A 370 W motor's speed is cut 8:1 before it reaches a worm. This is the driven gear of that step; 4,000 are needed a year. Positions are from the shaft's shoulder.

- Pinion: 12 teeth, normal module 0.7, 19.09 degrees left hand, profile shift +0.65. Its teeth run from 0 to 15 mm, and it is case-hardened.
- Centres: 40 mm.
- Shaft: 16.03 mm seat, 14 mm long, behind a 25 mm shoulder. A round-ended key, 5 x 5 x 12, stands 2 mm out. An 18 mm spacer follows the seat.
- Load: 20 Nm at 175 rpm, in both directions, eight hours a day.
- Room: the case is 72.8 mm across at its narrowest beside the gear.
- Lubrication: synthetic oil, filled once.

Eight times twelve gives 96 teeth. At module 0.7 and 19.09 degrees the two pitch radii add up to 40 mm exactly, so the pinion's shift of +0.65 has to be cancelled by -0.65 here. The tips then measure 71.6 mm, which leaves 0.6 mm to the case.

I choose 20MnCr5, case-hardened, because the gear meets a hardened pinion all its life. It is turned from a sawn slug, broached, hobbed and hardened, and its bore is ground. The flanks stay as hobbed, so noise has to be heard on the first units.

The gear is a plain disc, 14 mm wide. It fills its seat between shoulder and spacer, which take the thrust either way, and the hob runs out freely at both faces.

The key carries 20 Nm at 8 mm, or 2.5 kN. Its straight part is 7 mm long and 2 mm high, so the keyway's side sees about 180 N/mm², which the steel bears. The 0.03 mm press fit helps.

The model, in CadQuery:

```python
"""Helical gear. z runs along its axis; the shaft's shoulder is at z = 28, and the spacer at z = 42."""

from math import acos, cos, degrees, pi, radians, sin, tan
import cadquery as cq

EDGE = 0.4
KEYS = {14: (5, 3, 2.3), 16: (5, 3, 2.3), 19: (6, 3.5, 2.8), 28: (8, 4, 3.3)}  # DIN 6885, by shaft: width, depth in shaft and in hub


class Teeth:
    def __init__(self, module, count, helix, shift, backlash, z0, z1, addendum=1):
        self.module, self.count, self.helix, self.shift = module, count, helix, shift
        self.backlash, self.z0, self.z1, self.addendum = backlash, z0, z1, addendum


def polar(radius, angle):
    return radius * cos(radians(angle)), radius * sin(radians(angle))


OFFSET = 40
HELIX = degrees(acos(0.7 * (12 + 96) / 2 / OFFSET))
GEAR = Teeth(0.7, 96, HELIX, -0.65, 0.12, 28, 42)


def pitch_r(t):
    return t.module * t.count / 2 / cos(radians(t.helix))


def helix_lead(t):
    return 2 * pi * pitch_r(t) / tan(radians(t.helix))


def tip_d(t):
    return round(2 * (pitch_r(t) + t.module * (t.addendum + t.shift)), 1)


def toothed(t):
    """Helical involute teeth of 20 degrees; half way along them one tooth points along x."""
    r, pressure = pitch_r(t), acos(1 / (1 + (tan(radians(20)) / cos(radians(t.helix))) ** 2) ** 0.5)
    base, root, tip = r * cos(pressure), r + t.module * (t.shift - 1.25), tip_d(t) / 2
    twist = 360 * (t.z1 - t.z0) / helix_lead(t)
    at_base = (pi / 2 + 2 * t.shift * tan(radians(20))) / t.count - t.backlash / 2 / r + tan(pressure) - pressure
    radii = [root + (tip - root) * k / 5 for k in range(6)]
    flank = [(q, degrees(at_base - tan(a) + a)) for q in radii for a in [acos(min(base / q, 1))]]
    flanks = [[polar(q, 360 * k / t.count - twist / 2 - side * a) for q, a in flank[::side]] for k in range(t.count) for side in (1, -1)]
    flat = cq.Workplane("XY", origin=(0, 0, t.z0)).moveTo(*flanks[0][0]).spline(flanks[0][1:], includeCurrent=True)
    for points in flanks[1:]:
        flat = flat.lineTo(*points[0]).spline(points[1:], includeCurrent=True)
    return flat.close().twistExtrude(t.z1 - t.z0, twist)


def bore(d, z0, z1):
    """The room of a bore, with a chamfer at z0."""
    return (
        cq.Workplane("XZ")
        .polyline([(0, z0), (d / 2 + EDGE, z0), (d / 2, z0 + EDGE), (d / 2, z1), (0, z1)])
        .close()
        .revolve(360, (0, 0, 0), (0, 1, 0))
    )


def hub_keyway(d, z0, z1):
    wide, _, deep = KEYS[d]
    return cq.Workplane("XY", origin=(0, 0, z0)).box(d / 2 + deep, wide, z1 - z0, centered=(False, True, False))


GEAR_BORE = 16

result = (
    toothed(GEAR)
    .cut(bore(GEAR_BORE, GEAR.z0, GEAR.z1))
    .cut(hub_keyway(GEAR_BORE, GEAR.z0, GEAR.z1))
)
```
